At each end of a membrane stack, a gasket seals an electrode's pocket, 150 x 50 mm, against a flat membrane. It should add 0.5 mm to the water space and is pressed at about 1 MPa. Rinse water with some chlorine enters and leaves through 2.5 mm holes in the frame. Seen from above, about the stack's middle, these lie at (89, 13) and (-89, -13) at the bottom end, and at (-89, 13) and (89, -13) at the top.

Six 5 mm water channels, at x = ±107 and y = 0 and ±26, pass through and must stay separate from the rinse. Pins of 5 mm at (±108, ±54) locate it. Clamp studs in 7.2 mm sleeves stand at x = ±27, ±81 and ±135 on y = ±54, and at (±135, ±18). The frames end at y = ±62, and the builder must see from the side that it is in place. We use 40 a year.

The two ends have mirrored rinse holes, so one gasket does both jobs if it is turned over about its long axis. That keeps it to a single drawing, laser-cut from 0.5 mm silicone film, with no die for 40 pieces.

The window matches the 150 x 50 pocket, and a 3 mm slot runs from it to each rinse hole. Some 18 mm of rubber remains between a slot's end and the nearest water channel, a wide land for low-pressure water. The body is 256 x 96 mm, inside the studs, with ears reaching out to the pins through 5.3 mm holes.

A 7 mm tab near the middle of one long side reaches y = 60, where it shows between the frames without touching a stud. How long silicone lasts in the chlorinated rinse is to be tested.

The part in FreeCAD (millimetres):

```python
"""End gasket."""

import math
import FreeCAD as App
import Part
from FreeCAD import Vector

SIDES = (-1, 1)
STUD_PITCH_X = 54
STUD_PITCH_Y = 36
DOWEL_D = 5
DOWELS = [(x * 2 * STUD_PITCH_X, y * 1.5 * STUD_PITCH_Y) for x in SIDES for y in SIDES]
LAYER_L, LAYER_W, EAR_W = 256, 96, 13
TAB_W, TAB_Y = 7, 60  # the tab shows which way up the gasket lies: seen from the tab's own side, it stands left of the middle at the bottom end and right of it at the top; TAB_X also lists the stack's other layers
TAB_X = {"end": 6, "stage": 16, "diluate": 36, "concentrate": 45, "film": 54, "middle": 63, "icp": 72}
ACTIVE_L, ACTIVE_W, ACTIVE_R = 150, 50, 3
PORT_X, PORT_Y, PORT_D, CHANNEL_W = 107, 26, 5, 4  # manifolds
MANIFOLDS = [(x * PORT_X, y * PORT_Y) for x in SIDES for y in (-1, 0, 1)]
RINSE_X = 89
RINSE_Y = 13
RINSE_W = 3
BOTTOM_PORTS = {"product": (PORT_X, -PORT_Y), "brine 3": (PORT_X, PORT_Y), "rinse in": (RINSE_X, RINSE_Y), "rinse out": (-RINSE_X, -RINSE_Y)}
GASKET_T = 0.5


def rounded_plate(length, width, radius, x, y):
    """A plate with rounded corners, its low corner at x, y."""
    plate = Part.makeBox(length, width, GASKET_T, Vector(x, y, -GASKET_T / 2))
    corners = [e for e in plate.Edges if e.BoundBox.ZLength > GASKET_T / 2]
    return plate.makeFillet(radius, corners)


def slot(start, end, width):
    """A slot with round ends about these two points."""
    a = Vector(start[0], start[1], -GASKET_T / 2)
    b = Vector(end[0], end[1], -GASKET_T / 2)
    along = (b - a).normalize() * (width / 2)
    side = Vector(-along.y, along.x, 0)
    wire = Part.Wire([
        Part.Arc(a + side, a - along, a - side).toShape(),
        Part.LineSegment(a - side, b - side).toShape(),
        Part.Arc(b - side, b + along, b + side).toShape(),
        Part.LineSegment(b + side, a + side).toShape(),
    ])
    return Part.Face(wire).extrude(Vector(0, 0, GASKET_T))


def hole(x, y, radius):
    return Part.makeCylinder(radius, GASKET_T + 2, Vector(x, y, -GASKET_T / 2 - 1))


def layer_outline(manifolds, tab):
    plan = rounded_plate(LAYER_L, LAYER_W, 3, -LAYER_L / 2, -LAYER_W / 2)
    # ears for the alignment pins
    ears = [slot((x * 2 * STUD_PITCH_X, -1.5 * STUD_PITCH_Y), (x * 2 * STUD_PITCH_X, 1.5 * STUD_PITCH_Y), EAR_W) for x in SIDES]
    tab_plate = rounded_plate(TAB_W, TAB_Y, 1.5, TAB_X[tab] - TAB_W / 2, 0)
    plan = plan.multiFuse(ears + [tab_plate]).removeSplitter()
    holes = [hole(x, y, DOWEL_D / 2 + 0.15) for x, y in DOWELS]
    holes += [hole(x, y, PORT_D / 2) for x, y in manifolds]
    return plan.cut(holes)


def slot_start(x, y):
    """Where the slot to a port leaves the active area."""
    return math.copysign(ACTIVE_L / 2 - CHANNEL_W, x), max(min(y, ACTIVE_W / 2 - 8), 8 - ACTIVE_W / 2)


def channel(ports, width=CHANNEL_W):
    """The active area, with a slot to each of these ports."""
    plan = rounded_plate(ACTIVE_L, ACTIVE_W, ACTIVE_R, -ACTIVE_L / 2, -ACTIVE_W / 2)
    slots = [slot(slot_start(*port), port, width) for port in ports]
    return plan.multiFuse(slots).removeSplitter()


def rinse_ports(ports):
    return [ports["rinse in"], ports["rinse out"]]


window = channel(rinse_ports(BOTTOM_PORTS), RINSE_W)
tab = "end"
manifolds = MANIFOLDS

sheet = layer_outline(manifolds, tab).cut(window)

result = sheet.removeSplitter()
Part.show(result)
```
